The white forearm of a desktop robot gets a gloss black panel on its left side. It is for looks only and carries no load.

From the wrist pivot, x along the forearm and z up:
- the side face is flat from z = -10.7 to 3.8;
- holes for two 2 mm pegs are at (25, -3.4), a short slot, and (135, -3.4), round; both are 1.4 mm deep;
- nothing may come within 12 mm of the wrist pivot, or beyond x = 156, where the elbow begins;
- when the arm folds, a side plate passes 2 mm from the face.

No screws lie beneath, so it need never come off. It is seen from close by and touched by pupils. Make 200 a year.

The passing side plate decides the thickness: 1.4 mm leaves 0.6 mm of air. The panel runs from about x = 13 to 152 and from z = -9.9 to 3, so it lies wholly on the flat and shows an even white border.

A gloss surface can't show print lines. I print it in resin with the show face up, so supports mark only the back. Then it is sanded and painted gloss black, while the back stays bare for glue.

Two pegs, 2 mm thick and 1.2 mm long, place it while the glue sets. They stop 0.2 mm short of the holes' floors, so the panel seats on its face. The outer edge is rounded by about 1 mm, which catches the light and leaves no sharp corner for fingers.

CAD program (build123d, mm):

```python
"""Left forearm inlay."""

import functools
import math
from build123d import *

PEG, PEG_LONG = 2, 1.2  # two pegs place each inlay
CATCH, CATCH_OUT = (4, 1), 0.35  # an inlay that hides screws lifts off: its magnets, and how far they stand out of its back
FOREARM_HALF = 15
FOREARM_TOP = 4.8
FOREARM_BOTTOM = -11.7
ACROSS = Plane.XZ  # sketches in the arm's plane; its normal is the level, to the robot's left


def outline(corners):
    """A face from corners (x, y) or (x, y, radius)."""
    if sum(a[0] * b[1] - a[1] * b[0] for a, b in zip(corners, corners[1:] + corners[:1])) < 0:
        corners = corners[::-1]
    points, bends = [Vector(c[0], c[1]) for c in corners], []
    for k, (p, corner) in enumerate(zip(points, corners)):
        r = corner[2] if len(corner) > 2 else 0
        a, b = (points[k - 1] - p).normalized(), (points[(k + 1) % len(points)] - p).normalized()
        half = math.acos(a.dot(b)) / 2
        bends.append((p + a * (r / math.tan(half)), p + (a + b).normalized() * (r / math.sin(half) - r), p + b * (r / math.tan(half))) if r else (p,))
    edges = []
    for bend, following in zip(bends, bends[1:] + bends[:1]):
        edges += [Edge.make_three_point_arc(*bend)] if len(bend) == 3 else []
        edges.append(Edge.make_line(bend[-1], following[0]))
    return Face(Wire(edges))


def slab(plane, faces, start, end, mode=Mode.ADD):
    """Extrudes faces on a plane from one level to another."""
    extrude([plane.offset(start) * f for f in (faces if isinstance(faces, list) else [faces])], amount=end - start, dir=plane.z_dir, mode=mode)


def bosses(plane, spots, *steps, mode=Mode.ADD):
    """Revolves steps (diameter, level) at each spot of a plane."""
    section = [(0, 0, steps[0][1]), *((d / 2, 0, z) for d, z in steps), (0, 0, steps[-1][1])]
    body = Solid.revolve(Face(Wire.make_polygon(section)), 360, Axis.Z)
    add([plane.location * Pos(*spot) * body for spot in spots], mode=mode)


def holes(plane, spots, *steps):
    bosses(plane, spots, *steps, mode=Mode.SUBTRACT)


def plain(d, start, end):
    return (d, start), (d, end)


def rim(part, plane, level):
    """The outer edges of the faces that lie at a level."""
    flat = [f for f in part.faces().filter_by(plane) if abs(plane.to_local_coords(f.center()).Z - level) < 1e-4]
    return [e for f in flat for e in f.outer_wire().edges()]


def inlay(face, level, thick, pegs, catches=()):
    """A polished black plate with a rounded edge."""
    with BuildPart() as plate:
        slab(ACROSS, face, level, level + thick)
        fillet(rim(plate, ACROSS, level + thick), 0.75 * thick)
        bosses(ACROSS, pegs, (PEG, level), (PEG, level - PEG_LONG + 0.3), (PEG - 0.6, level - PEG_LONG))
        if catches:
            holes(ACROSS, catches, *plain(CATCH[0] + 0.1, level, level + CATCH[1] - CATCH_OUT))
    return plate.part


FOREARM_PEGS = [(25, -3.4), (135, -3.4)]


@functools.cache
def make_left_forearm_inlay():
    top, bottom = FOREARM_TOP - 1.8, FOREARM_BOTTOM + 1.8
    return inlay(outline([(12.5, -7, 2.5), (15, bottom, 2.5), (152, bottom, 4), (152, top, 4), (16, top, 3)]), FOREARM_HALF, 1.4, FOREARM_PEGS)


result = make_left_forearm_inlay()
```
